- Keeps a rocking needle frame from moving sideways, so that the needle holds its 0.1 mm distance from the hook.
- Datum: the outer face of the head's rear wall. The wall is 7 mm thick there, with an 8 mm bore through it.
- The frame's back lies 47 mm in from the datum. It has an upright groove, 3.2 mm wide and 9 mm long, whose floor lies 52.5 mm in.
- The frame rocks about 1.2 mm toward the wall and away from it, up to 2,500 times a minute.
- Side load at the groove: 11 N. The groove lies 110 mm below the frame's pivot, the hook 242 mm below.
- Nothing may stand out of the wall. A little oil.
- 2,000 a year.

Stiffness decides the shape. The pin reaches about 42 mm from the wall to the groove. At 8 mm thickness, 11 N bends it 11 x 42³ / (3 x 206,000 x 201) = 0.0066 mm, which is 0.014 mm at the hook. A pin as thin as the groove all the way would bend about 0.26 mm, more than the hook's whole gap.

So only the last 6 mm are turned down, to 3.16 mm. That leaves 0.02 mm of play on each side in the groove, which is 0.044 mm at the hook. With the bending, the needle can come 0.058 mm nearer to the hook, and 0.042 mm of the gap remains. The tip ends 50.5 mm in from the wall's face: it stays in the groove when the frame rocks away, and clears the floor when it rocks back. A 0.5 mm radius eases the step.

The first 8 mm are 0.02 mm over the bore for a press fit. The pin goes in from outside, tip first, so a 1 mm taper at the inner end of this seat starts it; the chamfer only breaks the outer edge. The tip rubs at every stitch, so the pin is case-hardened and ground.

The part in CadQuery (millimetres):

```python
"""Frame guide pin. Is pressed into the back of the head; its tip holds the needle at its distance from the hook.
z = 0 is its outer end, which sits 0.5 inside the wall's outer face; the tip points to +z."""

import cadquery as cq

PLAY = 0.04  # comes off a shaft that runs or slides in its bore
TIGHT = 0.02  # goes onto a shaft that is pressed in
HARD_ROOT = 0.5  # the radius in the inside corners of hardened pieces
SMALL_D = 8
FRAME_GROOVE = (3.2, 9, 2.5)
FRAME_GUIDE_SEAT, FRAME_GUIDE_SHANK, FRAME_GUIDE_TIP = 8, 44, 6  # lengths
PIN_LEAD = 0.3

seat, r, tip = (SMALL_D + TIGHT) / 2, (SMALL_D - PLAY) / 2, (FRAME_GROOVE[0] - PLAY) / 2
shoulder, end = FRAME_GUIDE_SHANK, FRAME_GUIDE_SHANK + FRAME_GUIDE_TIP
pin = (
    cq.Workplane("XZ")
    .moveTo(0, 0)
    .lineTo(seat - 0.5, 0)
    .lineTo(seat, 0.5)
    .lineTo(seat, FRAME_GUIDE_SEAT)
    .lineTo(r, FRAME_GUIDE_SEAT + 1)
    .lineTo(r, shoulder - 0.5)
    .lineTo(r - 0.5, shoulder)
    .lineTo(tip + HARD_ROOT, shoulder)
    .tangentArcPoint((tip, shoulder + HARD_ROOT), relative=False)
    .lineTo(tip, end - PIN_LEAD)
    .lineTo(tip - PIN_LEAD, end)
    .lineTo(0, end)
    .close()
    .revolve(360, (0, 0, 0), (0, 1, 0))
)

result = pin
```
